A self-closing water coupling on a robot tool changer has a fixed stem in the middle of the tool's half. A sliding sleeve closes round its head when the halves part; when they meet, the stem pushes open the valve opposite.

Heights are below the module's face.
- Foot: an M6 thread, 9.5 mm deep, in an aluminium floor 41 mm down. Access only from the face.
- Top: flat, 2 mm down.
- The sleeve's 18 mm bore closes on the top 4 mm and seals on an O-ring 15.3 x 1.5.
- The incoming nose has a 19 mm bore, 4 mm long, which passes over the head and stops with its tip 13 mm down. Water flows through it round the stem.
- Thrust from the opposite valve: up to 300 N.
- Water at 7 bar. Make 400 a year.

The stem stands in water beside a sliding seal, so it is stainless 303, turned in one piece.

The head is 17.92 mm across, which leaves 0.04 mm a side in the sleeve and about 0.5 mm in the passing nose. It is 4 mm high and has a 2 mm wide groove for the O-ring.

Below it the stem narrows at 45 degrees to 10 mm. Coupled, the nose's bore stands round this neck, and the ring between 19 and 10 mm has about 205 mm². A stem as thick as the head would leave only 31 mm².

The 300 N of thrust makes 3.8 MPa in the neck. A flat shoulder passes it to the aluminium floor on about 50 mm², or 6 MPa, so the M6 thread carries none of it. A relief above the thread lets the shoulder seat fully. A 3 mm hexagon socket in the top lets the stem be screwed in from the face.

The model, in build123d:

```python
"""Valve stem."""

import math
from typing import NamedTuple
from build123d import *

ROOT_RADIUS = 0.762
WATER_FLOOR = -41
SEAT_D = 19
SEAT_L = 4
SLIDE_PLAY = 0.04
STEM_TOP = -2
STEM_D = 10
STEM_KEY = 3
STEM_THREAD = 7.5
STEM_HEAD_D = SEAT_D - 1  # passes the nose's seat with room to spare
DRILL_POINT = 140
SEAL_LEAD = 18  # angle of the lead-in for a radial seal, ISO 3601-2


def tan(angle):
    return math.tan(math.radians(angle))


def on_top(z, points):
    return [Pos(x, y, z) for x, y in points]


class Cut(NamedTuple):
    """One tool's share of a hole: drill, flat (flat bottom), pocket (milled), dish (milled, with a round root), seat (bored), lead (a seal's lead-in to d), ream, tap or sink."""
    how: str
    d: float
    depth: float
    pitch: float = 0


def plain(d, depth):
    return (Cut("drill", d, depth),)


def section(points):
    """The half section of a round piece, as (radius, height)."""
    return Plane.XZ * Face(Wire.make_polygon(points))


def bore(table):
    """Cuts a hole table, rows of (name, cuts, places), into the piece being built."""
    for _, cuts, places in table:
        for cut in cuts:
            r = cut.d / 2
            tip = {"drill": r / tan(DRILL_POINT / 2), "sink": r}.get(cut.how, 0)
            mouth = r + (cut.depth * tan(SEAL_LEAD) if cut.how == "lead" else 0)
            outline = [(0, 0), (mouth, 0), *([(r, -cut.depth)] if cut.depth else []), (0, -cut.depth - tip)]
            half = section(outline)
            if cut.how == "dish":
                half = half.fillet_2d(ROOT_RADIUS, half.vertices().sort_by_distance((r, 0, -cut.depth))[:1])
            with Locations(*places):
                add(Solid.revolve(half, 360, Axis.Z), mode=Mode.SUBTRACT)


def groove(r, floor, z, width):
    """A seal groove about height z, in a profile that runs upward."""
    return [(r, z - width / 2), (floor, z - width / 2), (floor, z + width / 2), (r, z + width / 2)]


def hexagon(across):
    with BuildSketch() as outline:
        RegularPolygon(across / 2, 6, major_radius=False)
    return outline.sketch


def layer(sketch, low, high, mode=Mode.ADD):
    """Extrudes a sketch between two heights of the piece being built."""
    extrude(Plane.XY.offset(low) * sketch, high - low, dir=(0, 0, 1), mode=mode)


def valve_head(d, top, play=SLIDE_PLAY):
    """A head that fills a seat of that diameter, with its seal groove; from below upward."""
    r = d / 2 - play
    return [(r, top - SEAT_L + play), *groove(r, d / 2 - 1.2, top - SEAT_L / 2, 2), (r, top - 0.3), (r - 0.3, top), (0, top)]


def stem_foot(r, top):
    end = WATER_FLOOR - STEM_THREAD
    return [(0, end), (2.4, end), (3, end + 0.6), *groove(3, 2.3, WATER_FLOOR - 1, 2)[:3], (r, WATER_FLOOR), (r, top)]


def stem_profile():
    return stem_foot(STEM_D / 2, STEM_TOP - SEAT_L - (STEM_HEAD_D - STEM_D) / 2) + valve_head(STEM_HEAD_D, STEM_TOP)


def stem_holes():
    return [("key socket", plain(STEM_KEY + 0.1, STEM_KEY + 1.5), on_top(STEM_TOP, [(0, 0)]))]


with BuildPart() as stem:
    revolve(section(stem_profile()), Axis.Z)
    bore(stem_holes())
    layer(hexagon(STEM_KEY), STEM_TOP - STEM_KEY, STEM_TOP, Mode.SUBTRACT)

result = stem.part
```
